Along a robot's 20 mm wheel axle, bearings, hubs and sprocket are clamped in one stack by an M16 nut. Two gaps of 8 mm need filling on each axle. One lies between the outer bearing and the flipper pulley's hub, where a 25 x 42 x 7 lip seal must have something to run on; mud and water reach it from the hub's side. The other lies between the inner bearing and the chain sprocket. The bearings' inner rings are 27 mm across, and their outer rings must stay free. With four axles a robot and 20 robots a year, that makes 160 pieces.

The seal decides the outside diameter: 25 mm. That also keeps the ring on the bearing's 27 mm inner ring and clear of everything that stands still. The bore is 20.1 mm, so it slides on to the axle by hand, and the length is 8 mm. Left dry, that loose bore would be a way round the seal: the hub's keyway reaches 12.8 mm from the axis, 0.3 mm further than the ring, and lets water in under it. So I bed the outer ring in non-setting sealant, smeared round the axle beside the bearing before the ring goes on. It fills the 0.05 mm gap all round, and a worn ring can still be drawn off.

I turn it from 304 bar, part it off and face it to length, since both faces carry the nut's clamping force and must be parallel. Turning leaves a fine spiral that would pump water past the lip, so I then polish the outside to Ra 0.2 to 0.8 µm, with the cloth held still. Less the 0.3 mm chamfers, they have about 130 mm², but the bearing's rounded corner can reach 1 mm out from its bore and leave only 87 mm² touching. That is good for 18 kN before 304 yields at 205 MPa. An M16 nut at its usual 200 N m pulls about 60 kN and would crush the ring, so this one is tightened to 40 N m more than it takes to run down, which gives about 12.5 kN. The chamfer only breaks the edge: it ends at 24.4 mm, and a 25 mm seal wants a lead-in down to about 22.5 mm. So the seal is slipped over the ring from a greased cone on the bench, and the two are pushed in together from the hub's side.

Stainless steel keeps rust from roughening the track under the lip. It is soft, so grit will wear a groove in time, but then a small ring is changed and not an axle. The dry inner gap could take plainer steel; using the same ring there saves a part number.

The model, in FreeCAD:

```python
"""Axle ring."""

import FreeCAD as App
import Part
from FreeCAD import Vector

SHAFT_D = 20
RING_L = 8


def sleeve(bore, d, z0, z1, edge=0):
    body = Part.makeCylinder(d / 2, z1 - z0, Vector(0, 0, z0))
    body = body.cut(Part.makeCylinder(bore / 2, z1 - z0, Vector(0, 0, z0)))
    if edge:
        rims = [e for e in body.Edges if isinstance(e.Curve, Part.Circle)]
        body = body.makeChamfer(edge, rims)
    return body


bore = SHAFT_D + 0.1  # the outer ring is bedded on the axle in non-setting sealant
d = 25
length = RING_L
edge = 0.3

ring = sleeve(bore, d, 0, length, edge)

result = ring
Part.show(result)
```
